Please design the upright that holds the battery charger in our wrapping robot. It stands on a steel tube whose flat top is 124 mm wide; zero is the middle of that top. The charger weighs 1.9 kg. Its base is 130 wide and reaches from 25 to 225 mm above the tube, with M4 screws at 58 mm either side of the middle, 80 and 170 mm up. Its centre of mass is about 35 mm in front of its back face.

The charger's earth lead needs an M4 point of its own on the same metal, below the base and within reach of its lower edge. A battery tray stands 12.5 mm behind the charger's back face. Allow for a 56 N jolt across the plate at 125 mm height when a truck sets the robot down. Dry, indoors, 250 a year.

One flat plate is enough: 4 mm S235, 136 wide and 185 high, laser-cut and welded to the tube by its foot. Steel suits the weld, and 4 mm gives an M4 thread one diameter of depth, so the charger needs no nuts in the 8.5 mm left behind the plate.

The plate has an 80 x 125 mm window, which leaves a 28 mm strip on each side. The strips are weakest at the window's lower edge, 35 mm above the tube. There the jolt and the charger's weight bend them with 5.7 N m, and 5,700 / 149 mm³ = 38 MPa.

The earth hole sits 13 mm above the tube and 55 mm to one side. That is 12 mm below the charger's base, so its screw can be tightened with the charger in place. The paint has to be broken there by a toothed washer.

The model, in build123d:

```python
"""Charger plate.

The origin lies 125 mm above the middle of the tube's top, on the face that the charger
is screwed to. y points up, and z toward the charger.
"""

import math
from build123d import *

SIDES = (-1, 1)
CUT = Mode.SUBTRACT
DECK_Z, DECK_T = 205, 10
DECK_TOP = DECK_Z + DECK_T
FORK_H = 50
FORK_X = (-435, -211)
FORK_TOP = DECK_TOP + FORK_H
POST_T = 4
CHARGER_AT = (FORK_X[1], 184, 390)
CHARGER_SCREWS = [(s * 58, t * 45) for s in SIDES for t in SIDES]
EARTH_AT = (55, -112)


def corner(before, here, after, r):
    """Start, middle and end of the arc of radius r that rounds a corner."""
    u, v = (before - here).normalized(), (after - here).normalized()
    half = math.radians(u.get_angle(v)) / 2
    return here + u * (r / math.tan(half)), here + (u + v).normalized() * (r / math.sin(half) - r), here + v * (r / math.tan(half))


def line(*points, closed=False):
    """A wire through points (x, y) or (x, y, corner radius)."""
    spots = [Vector(*p[:2]) for p in points]
    runs = [corner(spots[k - 1], spots[k], spots[(k + 1) % len(spots)], p[2]) if len(p) > 2 and p[2] else (spots[k],) for k, p in enumerate(points)]
    edges = []
    for k, run in enumerate(runs):
        if len(run) == 3:
            edges.append(Edge.make_three_point_arc(*run))
        following = runs[(k + 1) % len(runs)][0]
        if (closed or k < len(runs) - 1) and (following - run[-1]).length > 1e-6:
            edges.append(Edge.make_line(run[-1], following))
    return Wire(edges)


def outline(*points):
    """The face inside such a wire, looking up."""
    area = sum(a[0] * b[1] - a[1] * b[0] for a, b in zip(points, points[1:] + points[:1]))
    return Face(line(*(points if area > 0 else points[::-1]), closed=True))


def holes(points, d, mode=CUT):
    """Sketch feature: a circle at each point."""
    with Locations(*points):
        Circle(d / 2, mode=mode)


def window(u, v, r):
    """Sketch feature: an opening between the limits u and v, with round corners."""
    with Locations((sum(u) / 2, sum(v) / 2)):
        RectangleRounded(u[1] - u[0], v[1] - v[0], r, mode=CUT)


foot = FORK_TOP - CHARGER_AT[2]
with BuildPart() as plate:
    with BuildSketch():
        add(outline((-68, foot), (68, foot), (68, 60, 8), (-68, 60, 8)))
        window((-40, 40), (-90, 35), 10)
        holes([*CHARGER_SCREWS, EARTH_AT], 4)
    extrude(amount=-POST_T)

result = plate.part
```
